How hard a pump squeezes its tube is set by hand with this part, which turns on a 4 mm pin and lowers a sprung bed in five clicks of 6°, 0.3 mm at each, and must hold every setting yet turn back again. The bed meets it about 10 mm below the pin with three teeth at 6° pitch, and pushes up with as much as 78 N (estimate); the finger's push should stay under 35 N. Room for it is a slot from 6.1 mm below to 9.9 mm above the pin, open below down to the bed, 4.3 mm wide at its mouth in the housing's edge, 15 mm to the right, and narrowing to 3.65 mm at 14.5 mm to the left; the opening below it ends at an upright wall 7 mm to the right of the pin. This wall stops the cam at the first setting and the slot's lower end stops it at the last, 30° on, and 3,000 are needed a year.

Each click needs a tooth and a step in height, so the working teeth lie on a spiral whose radius grows 0.3 mm every 6°. Fifteen small teeth with a lever attached would be slow to cut, and moulding forms them at once. Acetal fills such teeth well and slides easily.

Each working tooth rises 0.6 mm from its root and falls 0.3 mm to the next one. Both flanks slope at about 45°, so the cam holds its place but can be turned either way. The crests are flat, not sharp.

The cam is 3.4 mm thick, to turn freely in the narrowing slot. Its 4.2 mm hole runs loosely on the pin and has 2.5 mm of hub round it. The bed's load presses it on the pin with 78 / (4 x 3.4) = 5.7 MPa.

A tab 33 mm from the pin gives the finger its lever and stands about 21 mm out of the housing at mid-travel. With the tab at 21.5 mm I estimate 51 N at the last click under the full load, which misses the 35 N; at 33 mm it is 51 x 21.5 / 33 = 33 N. To bear the longer arm, the lever's upper edge rises by 2 mm between 11 and 14 mm to the right of the pin. The finger's push stretches this edge, so the foot of the rise is rounded at 3 mm. Nearer the pin the edge must stay low: the cam goes in through the slot's mouth lifted by about 4.7 mm, to bring its teeth over the slot's lower end, and the edge then just clears the upper end, which the housing's rounded corner cuts off at 10.5 mm. At 11 mm the lever is 5.3 mm deep and bends at 33 x 22 x 6 / (3.4 x 5.3²) = 46 MPa, where acetal yields at about 65 MPa. Its lower edge runs straight until it is clear of the housing, where it meets the slot's end, and only then bends toward the tab. Each side of the lever has a shallow groove.

The model, in OpenSCAD:

```openscad
// Ratchet cam. Each tooth that passes the bed's pawl sets the bed lower.

$fn = 96;

CAM_PIN = 4;
CAM_T = 3.4;
CAM_TAB = [33, 15];  // radius, angle
// radius and angle where the lever's lower edge bends, clear of the slot's lower end
LEVER_KNEE = [21.5, 11.5];
// top and foot of the rise in its upper edge, which must pass the slot's upper end nearer the pin
LEVER_RISE = [[14.2, 8.13], [12.2, 5.91]];
// root radius straight below the pin at the first setting
CAM_R = 10;
CAM_PITCH = 6;
CAM_RISE = 0.3;
CAM_STEPS = 5;
CAM_TOOTH = 0.6;
CAM_LAND = [0.6, 0.72];
eps = 0.01;

function polar(r, angle) = [r * cos(angle), r * sin(angle)];

function unit(v) = v / norm(v);

// Arc of radius r in the inner corner p of a counterclockwise outline, between its neighbours a and b.
function inner_fillet(a, p, b, r, steps = 24) =
    let (
        u = unit(a - p),
        v = unit(b - p),
        half = acos(u * v) / 2,
        middle = unit(u + v),
        centre = p + middle * r / sin(half),
        towards = atan2(-middle[1], -middle[0])
    )
    [for (i = [0 : steps]) centre + polar(r, towards + (90 - half) * (1 - 2 * i / steps))];

function cam_corner(k, part) =
    polar(CAM_R + max(k, -2) * CAM_RISE + (part > 0 ? CAM_TOOTH : 0), (k + part) * CAM_PITCH - 90);

// Root and flat crest of each tooth about the cam's pin: up to k = -2 on a circle, from there on a spiral.
function cam_teeth(first, last) =
    [for (k = [first : last], part = [0, CAM_LAND[0], CAM_LAND[1]]) cam_corner(k, part)];

module outline() {
    last_root = cam_corner(CAM_STEPS + 1, 0);
    knee = polar(LEVER_KNEE[0], LEVER_KNEE[1]);
    tab = [for (side = [-3.5, 3.5]) polar(CAM_TAB[0], CAM_TAB[1] + side)];
    polygon([
        [-3, 2],
        each cam_teeth(-9, CAM_STEPS),
        last_root,
        each inner_fillet(last_root, [7, -1.3], knee, 4.5),
        knee,
        each tab,
        LEVER_RISE[0],
        each inner_fillet(LEVER_RISE[0], LEVER_RISE[1], [-0.5, 4.5], 3),
        [-0.5, 4.5]
    ]);
}

module slot(length, width) {
    hull()
        for (side = [-1, 1])
            translate([side * (length - width) / 2, 0])
                circle(d = width);
}

module cam() {
    difference() {
        linear_extrude(CAM_T, center = true)
            union() {
                outline();
                circle(4.6);
                translate(polar(CAM_TAB[0], CAM_TAB[1]))
                    circle(d = 5.4);
            }

        cylinder(r = CAM_PIN / 2 + 0.1, h = CAM_T + 2 * eps, center = true);

        // a groove in each side of the tab
        for (side = [-1, 1])
            translate([0, 0, side * CAM_T / 2])
                linear_extrude(2 * 0.6, center = true)
                    translate(polar(CAM_TAB[0] - 4, CAM_TAB[1] - 0.5))
                        rotate(CAM_TAB[1])
                            slot(8, 1.2);
    }
}

cam();
```
